A thin needle pushes pins out of car keys, and this part must hold it straight. It is fixed in one jaw of the pliers, in a 4.5 mm socket with 5 mm of useful depth, and slides through a 4.9 mm bore in the jaw opposite.

Measured from the first jaw's face, the second jaw's face moves from 19.9 mm (open) to 6.6 mm (closed), and its bore is 15.3 mm long. The part may never leave that bore. At full closing the key stands 28.4 mm away and must not be touched. A spring with a 5.5 mm inside diameter surrounds it.

The needle has a 1.95 mm shank that ends 27 mm from the first jaw's face. Its other end runs on past the socket into a 2 mm hole in the same jaw, bears on a floor 10.5 mm below the jaw's face and is held there by a set screw. It is put in and drawn out from the free end. Allow for an estimated 90 N sideways near the free end. Each tool has two: 20,000 a year.

Support is needed right up to where the needle's shank ends, so the rod is hollow and stands 27 mm out of its jaw. That keeps 7.1 mm of it in the opposite bore when open, and leaves 1.4 mm to the key when closed. With 5 mm in the socket, it is 32 mm long.

The outside is 4.53 mm: 0.03 mm tight in the socket, and 0.37 mm free in the opposite bore. With 90 N at 27 mm, bending is 2,430/8.6, about 280 MPa. 42CrMo4 bar, bought at about 30 HRC, yields near 750 MPa, so no hardening is needed.

A close bore 32 mm long and 2 mm wide would be slow to drill. Only the last 10 mm is 2.0 mm, to steady the needle; the rest is relieved to 2.2 mm. The rod is faced and drilled from both ends, then ground centreless. Chamfers of 0.4 mm lead it into the socket and the bore.

CAD program (CadQuery, mm):

```python
"""Guide rod, standing on its seated end at z = 0: the first jaw's face is at z = 5, the free end at z = 32."""

import cadquery as cq

socket_d = 4.5
shank_hole_d = 2
rod_d = socket_d + 0.03  # pressed in
rod_in, rod_out, rod_chamfer = 5, 27, 0.4  # inside its jaw and outside
rod_guide_l, relief_d = 10, 2.2  # the rod's nose steadies the punch; behind that its bore is wider

result = (
    cq.Workplane("XY")
    .circle(rod_d / 2)
    .extrude(rod_in + rod_out)
    .edges("%CIRCLE")
    .chamfer(rod_chamfer)
    .faces("<Z")
    .workplane()
    .hole(shank_hole_d)
    .faces("<Z")
    .workplane()
    .hole(relief_d, rod_in + rod_out - rod_guide_l)
)
```
